- Floor of a quadcopter's body. Datum: craft centre, top face; x forward, y left, mm.
- M3 screws pass at: arm bolts (±31.9, ±34.1); board stack (±15.25, ±15.25); posts (113, ±29.5) and (-112, ±18); wall screws (57, ±31) and (101, ±31); fan (-79 ±12, ±12).
- Two wall pegs, 2.8 diameter and 2.4 long, enter at (-51, ±28.5).
- Walls stand along its edge: y ±36 on the flanks, ears to ±50.5 at x ±32, tail at x -118.
- A fan with a 28 bore and 15 hub blows down at (-79, 0). Its air must enter through the floor ahead of x 40.
- A capacitor, 12.5 diameter, lies along x at (-46, 0), held by a 3.6 wide tie round it and the plate.
- 2.5 kg hangs on the arm bolts; each arm brings up to 8.2 N m.
- 12,000 a year, used outdoors in dry weather; the maker has no carbon-fibre sheet.

Everything here is a hole or an edge in one plane, so I rout the plate from flat phenolic laminate, though carbon would hold the arms steadier. At 3 mm the sheet swallows the 2.4 mm pegs, and their holes are 3.2 mm, 0.2 mm clear all round.

Screw holes are 3.2 mm. The air inlet is a 54 by 44 mm window centred at x 72; it leaves 7.4 mm of sheet between its edge and the wall screws' holes. Under the fan I cut four windows between radii of 8 and 14 mm. The disc left in the middle lies under the fan's hub, where no air passes, and 2.5 mm spokes hold it.

Two slots, 5 by 2.2 mm, let the capacitor's tie through. A 22 mm hole at the centre saves weight inside the ring of stack screws. The front edge is notched back to x 106 between the posts, which gives the air a second way in.

CAD program (build123d, mm):

```python
"""Lower plate."""

import math
from build123d import *

MOTOR_X, MOTOR_Y = 162, 173
REACH = math.hypot(MOTOR_X, MOTOR_Y)
CORNERS = [(1, -1), (-1, -1), (-1, 1), (1, 1)]
LOWER_T = 3
M3_HOLE = 3.2
GAP = 0.2  # between a moulding and its neighbour
HALF_W, TAIL_X, NOSE_X, SHOULDER_X = 36, -118, 118, 47.5
FLANK = [(TAIL_X, 20.5, 5), (-88, HALF_W, 1), (-SHOULDER_X, HALF_W, 2), (-40.5, 46.5, 3), (-32, 50.5, 3), (0, 28, 8),
         (32, 50.5, 3), (40.5, 46.5, 3), (SHOULDER_X, HALF_W, 2)]
BAY = [(NOSE_X, HALF_W, 5), (NOSE_X, 25, 4), (106, 17, 6)]
ROOT_BOLT_R, STACK_PITCH = 46.7, 30.5
ROOT_X, ROOT_Y = ROOT_BOLT_R * MOTOR_X / REACH, ROOT_BOLT_R * MOTOR_Y / REACH
FRONT_POST, REAR_POST = (113, 29.5), (-112, 18)
ROOT_POSTS = [(i * ROOT_X, j * ROOT_Y) for i, j in CORNERS]
FRONT_POSTS, REAR_POSTS = ([(x, -y), (x, y)] for x, y in (FRONT_POST, REAR_POST))
STACK = [(i * STACK_PITCH / 2, j * STACK_PITCH / 2) for i, j in CORNERS]
CLAMP_HOLE = 22
INLET_X, INLET, GRILLE_R, GRILLE_SPOKE = 72, (54, 44, 8), (8, 14), 2.5  # the cooling air's ways through the floor
PEG_X = 51
PEG_Y = 28.5
PEG_D = 2.8
CHEEK_SCREW_X = (57, 101)
CHEEK_SCREW_Y = 31
CHEEK_SCREWS = [(x, side * CHEEK_SCREW_Y) for side in (1, -1) for x in CHEEK_SCREW_X]
TIE_T = 1
VTX_X = -79
FAN_PITCH = 24
FAN_HOLES = [(i * FAN_PITCH / 2, j * FAN_PITCH / 2) for i, j in CORNERS]
VTX_SCREWS = [(VTX_X + x, y) for x, y in FAN_HOLES]
CAP_X = -46
CAP_D = 12.5
CAP_SLOT_Y, CAP_SLOT = CAP_D / 2 + TIE_T / 2, (5, 2.2)


def rounded(corners):
    """An outline through (x, y, radius) corners."""
    with BuildSketch() as outline:
        with BuildLine():
            Polyline([c[:2] for c in corners], close=True)
        make_face()
        for x, y, radius in corners:
            if radius:
                fillet(outline.vertices().sort_by_distance((x, y, 0))[0], radius)
    face = outline.face()
    return face if face.normal_at().Z > 0 else -face


def both_sides(half):
    return half + [(x, -y, r) for x, y, r in reversed(half)]


def spoked(radii, spokes, width, corner):
    """The windows between a wheel's spokes."""
    with BuildSketch() as windows:
        Circle(radii[1])
        Circle(radii[0], mode=Mode.SUBTRACT)
        with PolarLocations(radii[1], spokes, 180 / spokes):
            Rectangle(2 * radii[1], width, mode=Mode.SUBTRACT)
        fillet(windows.vertices(), corner)
    return windows.sketch


grille = spoked(GRILLE_R, 4, GRILLE_SPOKE, 1.8)
with BuildPart() as plate:
    with BuildSketch():
        add(rounded(both_sides(FLANK + BAY)))
        with Locations(ROOT_POSTS + FRONT_POSTS + REAR_POSTS + STACK + VTX_SCREWS + CHEEK_SCREWS):
            Circle(M3_HOLE / 2, mode=Mode.SUBTRACT)
        with Locations((-PEG_X, PEG_Y), (-PEG_X, -PEG_Y)):
            Circle(PEG_D / 2 + GAP, mode=Mode.SUBTRACT)
        Circle(CLAMP_HOLE / 2, mode=Mode.SUBTRACT)  # saves weight
        with Locations((INLET_X, 0)):  # air comes in here and behind the nose, passes the boards, and leaves through the fan
            RectangleRounded(*INLET, mode=Mode.SUBTRACT)
        with Locations((VTX_X, 0)):
            add(grille, mode=Mode.SUBTRACT)
        with Locations((CAP_X, CAP_SLOT_Y), (CAP_X, -CAP_SLOT_Y)):
            SlotOverall(*CAP_SLOT, mode=Mode.SUBTRACT)
    extrude(amount=-LOWER_T)

result = plate.part
```
